When the robot's plastic cover comes off, its user sockets must stay connected. So they need a carrier of their own, standing in a window of the cover.

x counts from the elbow axis. The window reaches from x = 260 to 343. Its rear end is a half circle of 20 about x = 280; from there it widens evenly to 46.7 at the front, with corners of 3. The carrier stands on two M4 pillars at (336, ±16). It holds four air unions M11 at x = 307 and 323, y = ±13, a push-pull socket M18 with flats 16.5 apart at (290.5, 0), and a push button M12 at (269.5, 0). A panel above is screwed to it by two M3 screws at (315, 0) and (336, 0).

A thumb presses the button with 30 N. Indoor use; 500 a year.

Everything hangs out from two pillars at one end, so bending sets the thickness. A press of 30 N on the button is weakest borne between the air unions at x = 323, where 21 mm of the width is left: 30 · 53.5 / (21 · 2.5² / 6) = 73 MPa. DC01 in 2.5 mm bears that. It also gives the panel's M3 screws five pitches of thread, so no nuts are needed.

The outline keeps 0.5 from the window all round, and the cover lifts off over it. The holes are 0.3 larger than the barrels. The socket's hole has two flats, 16.8 apart, so it can't turn when a plug is twisted.

The plate is cut by laser, drilled and tapped in a jig, and zinc plated thinly, at 5 µm, to spare the threads.

The model, in CadQuery:

```python
"""Socket plate. Stays on its pillars with all its tubes and leads when the cover comes off."""

import math
import cadquery as cq

L2 = 375
CLEAR = {2.5: 2.9, 3: 3.4, 4: 4.5, 5: 5.5, 6: 6.6, 8: 9}
PILLARS = [(-39, -16), (-39, 16)]
COVER_WALL = 3
TURRET_R = 29
TURRET_REAR = 280
TURRET_REAR_R = 24
TURRET_LEDGE = 4
TURRET_DECK = 2.5
TURRET_WINDOW_END = 343
WINDOW_PLAY, PANEL_SCREWS = 0.5, [(315, 0), (336, 0)]  # the cover lifts off over the socket plate
AIR_PORTS, USER_SOCKET_AT, BUTTON_AT = [(x, y) for x in (307, 323) for y in (-13, 13)], (290.5, 0), (269.5, 0)
UNION_THREAD = 11
PANEL_PLAY = 0.3
SOCKET_FLATS = 1.5
BUTTON_THREAD = 12
USER_THREAD = 18


def polar(r, angle):
    return r * math.cos(math.radians(angle)), r * math.sin(math.radians(angle))


def shifted(points, by):
    return [(x + by[0], y + by[1]) for x, y in points]


def flatted(thread, height, play=0, at=(0, 0)):
    """A socket's barrel, or with play its hole: two flats keep it from turning."""
    flats = cq.Workplane("XY").center(*at).rect(2 * thread, thread - SOCKET_FLATS + play).extrude(height)
    return cq.Workplane("XY").center(*at).circle((thread + play) / 2).extrude(height).intersect(flats)


def window(height, play=0):
    """Round at the rear, wider towards the straight front end."""
    a = math.asin((TURRET_R - TURRET_REAR_R) / (L2 - TURRET_REAR))
    r = TURRET_REAR_R - TURRET_LEDGE - play
    rx, ry = polar(r, 90 + math.degrees(a))
    end = TURRET_WINDOW_END - play
    end_y = r / math.cos(a) + (end - TURRET_REAR) * math.tan(a)
    return (
        cq.Workplane("XY")
        .moveTo(end, -end_y)
        .lineTo(end, end_y)
        .lineTo(TURRET_REAR + rx, ry)
        .threePointArc((TURRET_REAR - r, 0), (TURRET_REAR + rx, -ry))
        .close()
        .extrude(height)
        .edges("|Z")
        .edges(">X")
        .fillet(COVER_WALL - play)
    )


plate = (
    window(TURRET_DECK, WINDOW_PLAY)
    .faces(">Z")
    .workplane(origin=(0, 0, 0))
    .pushPoints(shifted(PILLARS, (L2, 0)))
    .hole(CLEAR[4])
    .faces(">Z")
    .workplane(origin=(0, 0, 0))
    .pushPoints(PANEL_SCREWS)
    .hole(3)
    .faces(">Z")
    .workplane(origin=(0, 0, 0))
    .pushPoints(AIR_PORTS)
    .hole(UNION_THREAD + PANEL_PLAY)
    .faces(">Z")
    .workplane(origin=(0, 0, 0))
    .pushPoints([BUTTON_AT])
    .hole(BUTTON_THREAD + PANEL_PLAY)
    .cut(flatted(USER_THREAD, TURRET_DECK, PANEL_PLAY, USER_SOCKET_AT))
)

result = plate
```
